- Closes the chain space of a roller deck from below, catching most of its oil and keeping fingers out.
- Datum: the side channel's web is y = 0, the deck plate's top z = 0, the deck's middle x = 0.
- Above: roller chains down to z = 54 and out to y = 52; seven roller hubs, 52 mm across at the guard, with axes at z = 95. Beyond the guard each hub widens to its roller, 88.9 mm across, whose end face is at y = 75.5.
- Guard: its long wall's near face is at y = 71 and ends at z = 6, with a 58 mm wide notch open downwards at each hub. Its end walls are 1,408 mm apart inside.
- The round deck plate supports only the middle, out to about x = ±456 at the web.
- Two 10 mm cables cross at x = ±13.5, z = 23. A duct over them is held by M5 screws at x = ±38, y = 33.5.
- 20 a year, dusty hall.

An angle of 2 mm DC01 closes two gaps at once: its floor covers the strip beside the web, and its upright wall covers the lower part of the guard's notches. The wall is 52 mm high. That overlaps the guard by 46 mm and still passes 17 mm under the hubs. The rollers' end faces, 2.5 mm beyond the guard, stand before that opening but don't close it: between the wall's top edge and the roller's rim a slot stays open, 7 mm wide in the middle and 11 mm at the notch's corners. The chains run 17 mm behind the wall's outer face, and ISO 13857 asks for 100 mm behind a slot that wide. As drawn, the tray doesn't keep fingers out.

The wall must rise to 66 mm, which still passes 3 mm under the hubs. It then overlaps the rollers' end faces across the whole notch, the slot narrows to 6.5 mm, and the way over the wall to the chains is at least 21 mm, where 20 mm is enough. The middle roller's sprocket can't slide in over so high a wall, so the tray must go in after the rollers and before the chains, lengthwise from the deck's end.

The floor is 68 mm deep, which leaves 1 mm to the web and 2 mm to the guard. At 1,406 mm long it clears the guard's end walls by 1 mm each.

About 250 mm at each end hangs free beyond the plate. Flat sheet would droop and rattle there; the upright wall stiffens it. Four M5 screws at x = ±105 and ±315 hold it down.

Two 16 mm holes in the wall take grommets for the cables, and two more in the floor let the duct's screws through. One laser-cut blank and one bend make the piece.

The model, in build123d:

```python
"""Chain tray. Its underside lies on z = 0 and its edge at the web on y = 0, 1 mm off the web: y is 1 less here than in the brief."""

import math
from collections import namedtuple
from build123d import *

Drilling = namedtuple("Drilling", "place d depth tapped blind reamed", defaults=[False])
PITCH = {4: 0.7, 5: 0.8, 6: 1, 8: 1.25, 10: 1.5, 12: 1.75, 14: 2}
CLEAR = {4: 4.5, 5: 5.5, 6: 6.6, 8: 9, 10: 11, 12: 13.5}
WHEEL_FLANGE_D = 166
AXLE_Z = WHEEL_FLANGE_D / 2
PILLOW_H = 54
PAD_T = 16
TUBE_H = 140
FRAME_BOTTOM = AXLE_Z + PILLOW_H + PAD_T
FRAME_TOP = FRAME_BOTTOM + TUBE_H
SHEET_T = 2
SHEET_R = 2
SEAT_T = 15
SEAT_FACING = 1
SEAT_TOP = FRAME_TOP + SEAT_T
STOOL_H = 44
RING_Z = SEAT_TOP - SEAT_FACING + STOOL_H
RING_H = 50
PLATE_T = 8
RING_PAD_T = 17
DRUM_H = 90
PLATE_Z = RING_Z + RING_H + RING_PAD_T + DRUM_H
DECK_Z = PLATE_Z + PLATE_T
DECK_W = 956
CHANNEL_W = 66
WEB_Y = DECK_W / 2 - CHANNEL_W
TRAY_L, TRAY_W, TRAY_H, TRAY_SCREW_XS = 1406, 68, 52, (-315, -105, 105, 315)  # it shuts the guard from below
TRAY_GROMMET = (16, 12, SHEET_T)
DECK_CABLE_X = 13.5
DUCT_CABLE_Z = DECK_Z + 23
DUCT_L = 61
DUCT_SCREW_X = 38
EAST = (1, 0, 0)
NORTH = (0, 1, 0)
UP = (0, 0, 1)
BELOW = (Align.CENTER, Align.CENTER, Align.MAX)


def at(origin, z_dir=UP, x_dir=None):
    """A place whose z axis points along z_dir."""
    return Location(Plane(origin, x_dir=x_dir or (NORTH if abs(z_dir[0]) == 1 else EAST), z_dir=z_dir))


def drillings(piece, places, d, depth, tapped=False, blind=False):
    """Holes at places of the product, in the coordinates of the piece that stands at `piece`."""
    return [Drilling(piece.inverse() * place, d, depth, tapped, blind) for place in places]


def drill(holes):
    """Cuts the holes; a blind one runs on at its core size and ends in the drill's point."""
    for hole in holes:
        with Locations(hole.place):
            Cylinder(hole.d / 2, hole.depth, align=BELOW, mode=Mode.SUBTRACT)
            if hole.blind:
                pitch = PITCH[hole.d] if hole.tapped else 0
                core, depth = (hole.d - pitch) / 2, hole.depth + 3 * pitch
                Cylinder(core, depth, align=BELOW, mode=Mode.SUBTRACT)
                with Locations((0, 0, -depth)):
                    Cone(0, core, core * math.tan(math.radians(20)), align=BELOW, mode=Mode.SUBTRACT)


def bent(line, t, radius):
    """The section of bent sheet, from the corners of its middle line."""
    points = [Vector(p) for p in line]
    ways = [(b - a).normalized() for a, b in zip(points, points[1:])]
    sides = [Vector(-way.Y, way.X) * t / 2 for way in ways]
    mitres = [sides[0], *((a + b) / (1 + u.dot(v)) for a, b, u, v in zip(sides, sides[1:], ways, ways[1:])), sides[-1]]
    with BuildSketch() as section:
        Polygon(*(p + m for p, m in zip(points, mitres)), *reversed([p - m for p, m in zip(points, mitres)]), align=None)
        for p, m, u, v in zip(points[1:], mitres[1:], ways, ways[1:]):
            inward = m if u.cross(v).Z > 0 else -m
            fillet(section.vertices().sort_by_distance(p + inward)[0], radius)
            fillet(section.vertices().sort_by_distance(p - inward)[0], radius + t)
    return section.sketch


TRAY = at((0, 1 - WEB_Y, DECK_Z))
TRAY_SCREWS = [TRAY * Pos(x, TRAY_W / 2, 0) for x in TRAY_SCREW_XS]
DUCT = TRAY * Pos(0, SHEET_T + DUCT_L / 2, SHEET_T)
DUCT_SCREWS = [DUCT * Pos(side * DUCT_SCREW_X, 0, -SHEET_T) for side in (-1, 1)]
TRAY_GROMMETS = [TRAY * at((side * DECK_CABLE_X, TRAY_W, DUCT_CABLE_Z - DECK_Z), NORTH) for side in (-1, 1)]

half = SHEET_T / 2
with BuildPart() as tray:
    with BuildSketch(Plane.YZ):
        add(bent([(0, half), (TRAY_W - half, half), (TRAY_W - half, TRAY_H)], SHEET_T, SHEET_R))
    extrude(amount=TRAY_L / 2, both=True)
    drill(drillings(TRAY, [p * Pos(0, 0, SHEET_T) for p in (*TRAY_SCREWS, *DUCT_SCREWS)], CLEAR[5], SHEET_T))
    drill(drillings(TRAY, TRAY_GROMMETS, TRAY_GROMMET[0], SHEET_T))

result = tray.part
```
